- The face of a small clock, read at arm's length across a desk.
- Datum: the clock's axis; twelve is up.
- In front: a flange with an opening 68 mm across, against which the face is held. The bore behind the flange is 69.5 mm.
- Behind: a stiff plate 69.2 mm across, which backs the whole face. The space between plate and flange is 0.5 mm.
- Through the middle: an hour pipe of 1.2 mm. The hour hand's collet, 1.44 mm across, comes down level with the face.
- Hands reach 8.6 mm (hour), 12.6 mm (minute) and 11 mm (seconds).
- Under glass, in a case that is not watertight; used in a dry room, in room light.
- All 60 minutes must be marked, with the hours distinct.
- 1,500 a year.

The plate behind gives the stiffness, so the face can be plain card, 0.5 mm thick to fill its space. At 69.2 mm across it matches the plate, and the flange covers its edge by 0.6 mm all round. The 2 mm hole clears the hour hand's collet by 0.28 mm on every side.

Laser engraving needs no tooling, and it cuts outline, hole and scale in one setting, so they are concentric. Lines are 0.15 mm wide and 0.3 mm deep, with 0.2 mm of card left under them.

The minute track lies between radii 23.2 and 24.4 mm. There the minutes are 2.4 mm apart, which can be told apart at arm's length. A small wedge marks each hour, and a circle at 15 mm frames the hands. The price of so open a track is that the minute hand ends 10.6 mm short of it, and the exact minute is judged by eye.

The model, in CadQuery:

```python
"""Clock dial."""

from math import atan2, cos, degrees, dist, radians, sin
import cadquery as cq

CARD_T = 0.5
LINE_W = 0.15
LINE_DEPTH = 0.3
TRACK_R, DIAL_CIRCLE_R, HOUR_MARK, DIAL_HOLE = (23.2, 24.4), 15, 1, 2
DIAL_D = 69.2


def polar(r, angle):
    return r * cos(radians(angle)), r * sin(radians(angle))


def tick(radii, angle):
    return [polar(r, angle) for r in radii]


def wedge(foot, half_angle, tip, angle):
    return [polar(foot, angle - half_angle), polar(tip, angle), polar(foot, angle + half_angle)]


DIAL_CIRCLES = (*TRACK_R, DIAL_CIRCLE_R)
DIAL_SCALES = {"hours and minutes": (12, [wedge(TRACK_R[1], HOUR_MARK, TRACK_R[0], 0), *[tick(TRACK_R, 6 * k) for k in range(5)]])}

card = cq.Workplane("XY").circle(DIAL_D / 2).circle(DIAL_HOLE / 2).extrude(CARD_T)
top = cq.Workplane("XY", origin=(0, 0, CARD_T))

for r in DIAL_CIRCLES:
    card = card.cut(top.circle(r + LINE_W / 2).circle(r - LINE_W / 2).extrude(-LINE_DEPTH))

for count, lines in DIAL_SCALES.values():
    strokes = cq.Sketch()
    for line in lines:
        for a, b in zip(line, line[1:]):
            middle = ((a[0] + b[0]) / 2, (a[1] + b[1]) / 2, 0)
            angle = degrees(atan2(b[1] - a[1], b[0] - a[0]))
            strokes = strokes.push([cq.Location(middle, (0, 0, 1), angle)]).rect(dist(a, b), LINE_W).reset()
    marks = top.placeSketch(strokes.clean()).extrude(-LINE_DEPTH)
    for k in range(count):
        card = card.cut(marks.rotate((0, 0, 0), (0, 0, 1), 360 / count * k))

result = card
```
